- Stiffens the lid of a rover's electronics box across its width. One lies at the rear edge and one 175.5 mm further forward.
- The lid is a 1.5 mm aluminium sheet. Its underside is the datum.
- Two side tubes, 15 mm square, run fore and aft under the sheet, with inner faces 732 mm apart. The cross tube fits between them.
- At the rear, the box's frame lies 15 mm below the sheet.
- The lid is lifted by one finger near its middle and laid aside, so it must be light and must not flap.
- Dry, dusty surroundings.
- Two a year.

The sheet alone is the trouble: a strip 200 mm wide and 1.5 mm thick has a second moment of 56 mm⁴. A 15 x 15 x 1.5 mm tube has about 2,300 mm⁴, some forty times as much, and weighs only 0.15 kg. Its 15 mm height also fills the space over the rear frame.

I saw it from 6063-T6 to 731 mm, 1 mm less than the space between the side tubes. At the full 732 mm, a powder coat of some 0.08 mm on each end would make it about 0.16 mm too long to go in. At 731 mm the coated tube has about 0.4 mm free at each end. The 1 mm comes off both ends alike, so that the holes stay in line with the sheet's. Nine 3.3 mm holes at 80 mm pitch go through the upper wall only, for rivets set from above through the sheet. They are close enough to keep the sheet from lifting between them.

The holes are drilled in a jig, the sawn ends are broken by hand and the tube is powder coated. The coat narrows the holes to about 3.1 mm, so I run the 3.3 mm drill through them again before the 3.2 mm rivets go in.

CAD program (build123d, mm):

```python
"""Lid cross tube.

x runs along the tube, from the inner face of a side tube, and z points up; the origin lies on the tube's axis, 7.5 below the sheet's underside.
"""

import math
from collections import namedtuple
from build123d import *

X = Vector(1, 0, 0)
Z = Vector(0, 0, 1)
DOWN = (Align.CENTER, Align.CENTER, Align.MAX)


def tan(degrees):
    return math.tan(math.radians(degrees))


def row(count, pitch, centre=0):
    return [centre + (k - (count - 1) / 2) * pitch for k in range(count)]


Section = namedtuple("Section", "w h wall r")
LID_TUBE = Section(15, 15, 1.5, 2)
SMALL_RIVET_HOLE = 3.3
LID_Y = 381
LID = LID_TUBE.w
END_GAP = 0.5  # to each side tube, before powder coating
LID_CROSS_RIVETS = row(9, 80)


def at(origin, z=Z, x=None):
    return Plane(origin=origin, z_dir=z, x_dir=x).location


def drill_at(places, d, depth):
    """Holes that enter at each place and run against its z."""
    with BuildPart() as holes:
        with Locations(*places):
            Cylinder(d / 2, depth, align=DOWN)
    return holes.part


def tube(section, length, start=(0, 0), end=(0, 0)):
    """A sawn tube along x from 0, w wide along y and h high along z."""
    spare = section.w + section.h
    with BuildPart() as part:
        with BuildSketch(Plane.YZ.offset(-spare)):
            RectangleRounded(section.w, section.h, section.r)
            RectangleRounded(section.w - 2 * section.wall, section.h - 2 * section.wall, section.r - section.wall, mode=Mode.SUBTRACT)
        extrude(amount=length + 2 * spare)
        split(bisect_by=Plane(origin=(0, 0, 0), z_dir=(1, -tan(start[0]), -tan(start[1]))), keep=Keep.TOP)
        split(bisect_by=Plane(origin=(length, 0, 0), z_dir=(1, -tan(end[0]), -tan(end[1]))), keep=Keep.BOTTOM)
    return part.part


def wall_holes(section, stations, face, d, through=False):
    """Holes in one face of a tube, or through both walls."""
    size = section.w if abs(face.Y) else section.h
    return drill_at([at(X * x + face * size / 2, face) for x in stations], d, size if through else section.wall + 1)


with BuildPart() as part:
    add(Pos(END_GAP, 0, 0) * tube(LID_TUBE, 2 * (LID_Y - LID - END_GAP)))
    add(wall_holes(LID_TUBE, [LID_Y - LID + y for y in LID_CROSS_RIVETS], Z, SMALL_RIVET_HOLE), mode=Mode.SUBTRACT)

result = part.part
```
